We need the front half of a screen housing, about 340 mm square, for a picking robot, 800 a year. From the screen's centre on the front face, it holds a tablet of 162 x 243 x 8 mm centred 2.5 mm up, of which 136 x 217 mm must be seen, sealed against dust by 2 mm foam. At x 129 rests a barcode reader whose keel, 24 mm wide and 22 mm deep, runs from y -83 to -11, with a steel insert for magnets; its coiled lead, up to 28 mm across at the boot, lies above it up to y 98. The reader's body, 56 mm wide, lies on the face from y -11 down to -150, its nose overhanging the lower right corner. At x -129 a hand must grip the housing and push with 100 N. A back shell meets it 14 mm behind the face, and a stiffening plate lies 27 mm behind, with holes at x ±129, y 138 and -108, and x ±55, y 156 and -136. A 62 mm wide lamp sits at the top edge, from y 162 up; the front of its circuit board lies 10.1 mm behind the face, with screw holes at x ±19, y 148. Sound must reach a microphone at x 129, y 120.

So many seats in one visible part call for injection moulding; PC-ABS takes knocks on a corner better than plain ABS. The wall is 2.5 mm, with 1.5° of draft on the outside.

A field sunk 3 mm holds the tablet from behind. The opening is 154 x 235 mm, so 4 mm of each edge lies under the frame for the foam, and the whole screen stays clear. Ribs locate the tablet up and down. Four bosses take its clamp and, 0.4 mm off the tablet's edges, locate it sideways.

On the right a trough 30 mm wide, 194 mm long and 22 mm deep takes both keel and lead. Two 10 mm magnets sit in holes in its floor, and a 15 mm hole lets the lead in. The lower right corner is cut back under the reader's nose. On the left a slot 27 mm wide goes right through, so that fingers close round the edge.

Eight bosses run back to the stiffening plate and pass the push into it. A thin lip behind the seam centres this half in the back shell. All screws enter from behind, so the face shows none. A notch at the top edge takes the lamp, and two short bosses below it take the lamp's circuit board. Three 1.5 mm holes let sound in to the microphone.

CAD program (FreeCAD, mm):

```python
"""Head front."""

import math

import FreeCAD as App
import Part
from FreeCAD import Vector

SIDES = (-1, 1)
PILOT = 2.8  # in plastic, for 3.5 tapping screws
BOSS_D = 7
FAR = 400
BOARD_T = 1.6
HEAD_NOTCH = [(97, -151, 20), (106, -133, 10), (164, -130, 16)]  # the corner that the reader's nose overhangs
HEAD_OUTLINE = [(0, -159.5, 850), *HEAD_NOTCH, (172, 22, 2000), (164, 173, 48), (0, 185, 1500), (-164, 173, 48), (-172, 22, 2000), (-163, -145, 48)]
HEAD_EDGE = 8
HEAD_SPLIT, HEAD_BACK, HEAD_WALL = -14, -32, 2.5
DRAFT = 1.5
GRIP_X, GRIP_Y, GRIP_L, GRIP_W, TROUGH_W, TROUGH_DEPTH = 129, 12, 194, 27, 30, 22
FIELD = [(89, -124, 10), (89, 132, 10), (66, 132, 6), (59, 139, 6)]
FIELD_DEPTH = 3
TABLET, TABLET_Y, TABLET_LAP = (162, 243, 8), 2.5, 4
GASKET_T, GASKET_SQUEEZE = 2, 0.65
TABLET_Z = -FIELD_DEPTH - HEAD_WALL - GASKET_T + GASKET_SQUEEZE
CLAMP_Z = TABLET_Z - TABLET[2]
TABLET_SCREWS = [(i * 85, TABLET_Y + j * 85) for i in SIDES for j in SIDES]
HEAD_SCREWS = [(s * x, y) for s in SIDES for x, y in ((129, 138), (129, -108), (55, -136), (55, 156))]
PLATE_Z, PLATE_T = HEAD_BACK + HEAD_WALL, 2.5
BEACON_W, BEACON_Y = 62, (162, 188)
BEACON_BOARD_AT = (0, 160, -11.7)
BEACON_SCREWS = [(s * 19, 148) for s in SIDES]
MAGNETS = [(GRIP_X, y) for y in (-65, -30)]
MICROPHONE, MICROPHONE_D = [(GRIP_X + x, 120) for x in (-4, 0, 4)], 1.5
LEAD_WAY, LEAD_WAY_D = (GRIP_X - 2, 94), 15  # it passes the reader's USB-C plug


def contour(corners, z):
    """A flat wire at height z through corners (x, y, radius)."""
    points, stops = [Vector(c[0], c[1], z) for c in corners], []
    for k, p in enumerate(points):
        radius = corners[k][2]
        if not radius:
            stops.append((p,))
            continue
        a, b = (points[k - 1] - p).normalize(), (points[(k + 1) % len(points)] - p).normalize()
        half = a.getAngle(b) / 2
        reach = radius / math.tan(half)
        stops.append((p + a * reach, p + (a + b).normalize() * (radius / math.sin(half) - radius), p + b * reach))
    edges = []
    for stop, following in zip(stops, stops[1:] + stops[:1]):
        if len(stop) > 1:
            edges.append(Part.Arc(*stop).toShape())
        if (following[0] - stop[-1]).Length > 1e-6:
            edges.append(Part.LineSegment(stop[-1], following[0]).toShape())
    return Part.Wire(edges)


def both_sides(half):
    """The corners of a symmetric outline, from those of its right half."""
    return [*half, *[(-c[0], *c[1:]) for c in reversed(half) if c[0]]]


def inset_by(corners, distance):
    """The corners of an anticlockwise, rounded outline, so far inside it."""
    points, moved = [Vector(c[0], c[1], 0) for c in corners], []
    for k, p in enumerate(points):
        a, b = (p - points[k - 1]).normalize(), (points[(k + 1) % len(points)] - p).normalize()
        q = p + Vector(0, 0, 1).cross(a + b) * (distance / (1 + a.dot(b)))
        moved.append((q.x, q.y, corners[k][2] - distance * math.copysign(1, a.cross(b).z)))
    return moved


def oblong(u0, u1, v0, v1, radius=0):
    return [(u0, v0, radius), (u1, v0, radius), (u1, v1, radius), (u0, v1, radius)]


def centred(width, length, radius=0, at=(0, 0)):
    return oblong(at[0] - width / 2, at[0] + width / 2, at[1] - length / 2, at[1] + length / 2, radius)


def prism(corners, start, end):
    """Extrudes an outline along z."""
    return Part.Face(contour(corners, start)).extrude(Vector(0, 0, end - start))


def drafted(corners, start, end, taper):
    """Extrudes an outline along z, narrowing toward the end by the taper."""
    narrowing = abs(end - start) * math.tan(math.radians(taper))
    return Part.makeLoft([contour(corners, start), contour(inset_by(corners, narrowing), end)], True, True)


def rounds(places, d, start, end, end_d):
    """Round, tapering bosses or pins along z."""
    way = Vector(0, 0, math.copysign(1, end - start))
    return [Part.makeCone(d / 2, end_d / 2, abs(end - start), Vector(x, y, start), way) for x, y in places]


def holes(places, d):
    return [Part.makeCylinder(d / 2, 2 * FAR, Vector(x, y, -FAR)) for x, y in places]


def slot(x, width, grow):
    return centred(width + 2 * grow, GRIP_L + 2 * grow, width / 2 + grow, (x, GRIP_Y))


def edges_at(shape, z):
    return [e for e in shape.Edges if abs(e.CenterOfMass.z - z) < 1e-3]


def head_half(inset):
    """The solid front of the head with its grip, so far inside its surface."""
    top = -inset
    half = drafted(inset_by(HEAD_OUTLINE, inset), HEAD_SPLIT, top, DRAFT)
    half = half.makeFillet(HEAD_EDGE - inset, edges_at(half, top))
    half = half.cut(drafted(slot(-GRIP_X, GRIP_W, inset), top, HEAD_SPLIT, 2 * DRAFT))
    rim = [
        e for e in edges_at(half, top)
        if abs(e.CenterOfMass.x + GRIP_X) < GRIP_W / 2 + inset + 0.1
        and abs(e.CenterOfMass.y - GRIP_Y) < GRIP_L / 2 + inset + 0.1
    ]
    return half.makeFillet(3.5 - inset, rim)


def head_hollows(inset):
    """The tablet's field and the reader's trough, so far under their surfaces."""
    field = prism(inset_by(both_sides(FIELD), -inset), 1, -FIELD_DEPTH - inset)
    bottom = -TROUGH_DEPTH - inset
    trough = drafted(slot(GRIP_X, TROUGH_W, inset), 1, bottom, DRAFT)
    trough = trough.makeFillet(2 + inset, edges_at(trough, bottom))
    return [field, trough]


def head_tongue(play):
    """The lip by which the front locates in the back."""
    lip = prism(inset_by(HEAD_OUTLINE, HEAD_WALL / 2 + play), HEAD_SPLIT, HEAD_SPLIT - 2 + 2 * play)
    return lip.cut(prism(inset_by(HEAD_OUTLINE, HEAD_WALL), HEAD_SPLIT, HEAD_SPLIT - 3))


BEACON_NOTCH = oblong(-BEACON_W / 2 - 0.1, BEACON_W / 2 + 0.1, BEACON_Y[0], FAR)
BEACON_FACE = BEACON_BOARD_AT[2] + BOARD_T

field_back = -FIELD_DEPTH - HEAD_WALL
front = head_half(0).cut(head_half(HEAD_WALL))
front = front.fuse(head_tongue(0.1))
below = Part.makeBox(2 * FAR, 2 * FAR, 40, Vector(-FAR, -FAR, -41))
front = front.fuse([h.common(below) for h in head_hollows(HEAD_WALL)])
front = front.cut(head_hollows(0))

window = centred(TABLET[0] - 2 * TABLET_LAP, TABLET[1] - 2 * TABLET_LAP, 5, (0, TABLET_Y))
front = front.cut([prism(o, 1, HEAD_BACK) for o in (window, BEACON_NOTCH)])

for places, root, tip in ((HEAD_SCREWS, -HEAD_WALL, PLATE_Z + PLATE_T), (TABLET_SCREWS, field_back, CLAMP_Z), (BEACON_SCREWS, -HEAD_WALL, BEACON_FACE)):
    slope = (root - tip) * math.tan(math.radians(0.6))
    front = front.fuse(rounds(places, BOSS_D + 2 * slope, root, tip, BOSS_D))
    front = front.cut(rounds(places, PILOT, tip, root + 0.8, PILOT - 2 * slope))

# these ribs locate the tablet up and down, the bosses of its clamp sideways
ribs = [centred(30, 1.5, 0, (x, TABLET_Y + s * (TABLET[1] / 2 + 1))) for s in SIDES for x in (-45, 45)]
front = front.fuse([prism(o, field_back, field_back - 3) for o in ribs])

front = front.cut(holes([LEAD_WAY], LEAD_WAY_D) + holes(MICROPHONE, MICROPHONE_D) + holes(MAGNETS, 10.2))

result = front.removeSplitter()
Part.show(result)
```
